A leg press moves each foot lever with a ball screw, and this part holds that drive together as a unit built on the bench: 300 a year. From the front bolts on the centreline, two frame bars at x 0 and 397, with milled lands 60 mm long in x and 92 mm wide, offer M10 threads at y ±33 and 8 mm dowels at (19, 20) and (378, −20); on top stand a 20 mm guide rail from x −2 to 398 with M5 screws every 60 mm from x 18, a 40 mm thrust block from x −50, an end block with a 45 mm foot from x 407, both held by M8 at y ±33, and limit switches with M3 screws at y ±30. The screw runs 65 mm above the rail's face with 3.1 kN, 7 kN at peak, and at x 310 the carriage presses down with 3.3 kN and tilts with 174 N m.

Rail and both bearing blocks must line up, so one piece carries all three, and their faces are milled in one set-up. Blanks of 520 x 90 mm from 16 mm plate of 6061-T6, skimmed to 15, need little cutting.

The worst bending comes with the carriage near the rear: 3.3 kN x 310 x 87 / 397 = 224 N m, plus 136 N m from its tilt. The screw's 3.1 kN, 72.5 mm above the middle of the base, bends the front end the other way with 225 N m, which takes off 225 x 87 / 397 = 49 N m. The 311 N m left, over 3,190 mm³ at a rail hole, give 97 MPa, and about 220 at the drive's peak, under the alloy's least yield of 240, without counting the steel rail's help. At the front bolts' holes the 225 N m fall on 2,550 mm³: 88 MPa, and 199 at the peak. The thrust block's rear screws, at x −19, are countersunk into the 13 mm left under its seat, and leave only 1,780 mm³: the whole 225 N m would give 126 MPa there, and 285 at the peak, over the yield. But the front bar bears from x −30, and the bolts at 0 hold the base down on that edge, so 225 x 19 / 30 = 143 N m are left: 80 MPa, and 181 at the peak.

Each block sits in a seat 2 mm deep and 0.1 mm longer than its foot, so a shoulder backs up the screws against thrust. Those M8 screws come from below, countersunk, to leave the underside flat on the bars. The front dowel has a round hole, the rear one a slot, so it sets only direction. Switch holes on both sides let one base serve left and right.

The part in FreeCAD (millimetres):

```python
"""Drive base.

The front bolts, the brief's x 0, are at x = 220 here; z = 0 is the face that the rail stands on.
"""

import FreeCAD as App
import Part
from FreeCAD import Vector

BASE_X, BASE_W, BASE_T, BASE_SEAT = (158, 678), 90, 15, 2
BEARER_X = (220, 617)
BASE_BOLT_Y = 33
DOWEL_AT = (19, 20)
DOWEL_D = 8
DOWEL_SLOT = (11, 8.05)
THRUST_X = 170
THRUST_T = 40
END_X = 627
END_FOOT = (45, 24)
THRUST_FEET, END_FEET = (22, 66), (25, 66)
RAIL20_X = 218
RAIL20_L = 400
RAIL_PITCH = 60
LIMIT_SPOT = 11
LIMIT_HOLES = [(-11, 0), (-1, 0)]
LIMIT_X, LIMIT_Y = (240, 597), 30  # where the limit switches sense the carriage, and how far they lie from the centreline
CLEAR = {3: 3.4, 4: 4.5, 5: 5.5, 6: 6.6, 8: 9, 10: 11}
SUNK_D = 2.3  # a countersink's diameter over the screw's


def grid(a, b):
    """The four corners of an a x b pattern of holes."""
    return [(i * a / 2, j * b / 2) for i in (-1, 1) for j in (-1, 1)]


def holes(spots, d):
    """Holes that go right through."""
    return [Part.makeCylinder(d / 2, BASE_T + 2, Vector(x, y, -BASE_T - 1)) for x, y in spots]


def sunk(spots, d):
    """Through holes for ISO 10642 countersunk screws, with their heads in the underside."""
    r, head_r = CLEAR[d] / 2, SUNK_D * d / 2
    depth = head_r - r  # 90 degree countersink
    tools = []
    for x, y in spots:
        head = Part.makeCone(head_r, r, depth, Vector(x, y, -BASE_T))
        shank = Part.makeCylinder(r, BASE_T, Vector(x, y, -BASE_T + depth))
        tools.append(head.fuse(shank))
    return tools


def slot(x, y, length, width):
    """A through slot along x, with round ends."""
    r = width / 2
    c = (length - width) / 2
    z = -BASE_T - 1
    a, b = Vector(x - c, y - r, z), Vector(x + c, y - r, z)
    e, f = Vector(x + c, y + r, z), Vector(x - c, y + r, z)
    wire = Part.Wire([
        Part.LineSegment(a, b).toShape(),
        Part.Arc(b, Vector(x + c + r, y, z), e).toShape(),
        Part.LineSegment(e, f).toShape(),
        Part.Arc(f, Vector(x - c - r, y, z), a).toShape(),
    ])
    return Part.Face(wire).extrude(Vector(0, 0, BASE_T + 2))


def rail_holes(start, length):
    return [(x, 0) for x in range(start + 20, start + length, RAIL_PITCH)]


THRUST_FOOT_SCREWS = [(THRUST_X + THRUST_T / 2 + x, y) for x, y in grid(*THRUST_FEET)]
END_FOOT_SCREWS = [(END_X + END_FOOT[0] / 2 + x, y) for x, y in grid(*END_FEET)]
BASE_BOLTS = [(x, s * BASE_BOLT_Y) for x in BEARER_X for s in (-1, 1)]
BASE_DOWELS = [(x + s * DOWEL_AT[0], s * DOWEL_AT[1]) for x, s in zip(BEARER_X, (1, -1))]
LIMIT_WAYS = list(zip(LIMIT_X, (-1, 1)))  # where a limit switch senses, and the way that its tip points
BASE_LIMIT_SCREWS = [(x + way * (a - LIMIT_SPOT), s * LIMIT_Y) for x, way in LIMIT_WAYS for a, _ in LIMIT_HOLES for s in (-1, 1)]  # on both sides: one base serves left and right
BASE_SEATS = [(THRUST_X, THRUST_T + 0.1), (END_X, END_FOOT[0] + 0.1)]

base = Part.makeBox(BASE_X[1] - BASE_X[0], BASE_W, BASE_T, Vector(BASE_X[0], -BASE_W / 2, -BASE_T))
for x, w in BASE_SEATS:
    base = base.cut(Part.makeBox(w, BASE_W + 2, 2 * BASE_SEAT, Vector(x, -BASE_W / 2 - 1, -BASE_SEAT)))

cuts = holes(rail_holes(RAIL20_X, RAIL20_L), 5)
cuts += holes(BASE_LIMIT_SCREWS, 3)
cuts += holes(BASE_BOLTS, CLEAR[10])
cuts += holes(BASE_DOWELS[:1], DOWEL_D)
cuts.append(slot(*BASE_DOWELS[1], *DOWEL_SLOT))
cuts += sunk(THRUST_FOOT_SCREWS + END_FOOT_SCREWS, 8)
base = base.cut(cuts)

result = base
Part.show(result)
```
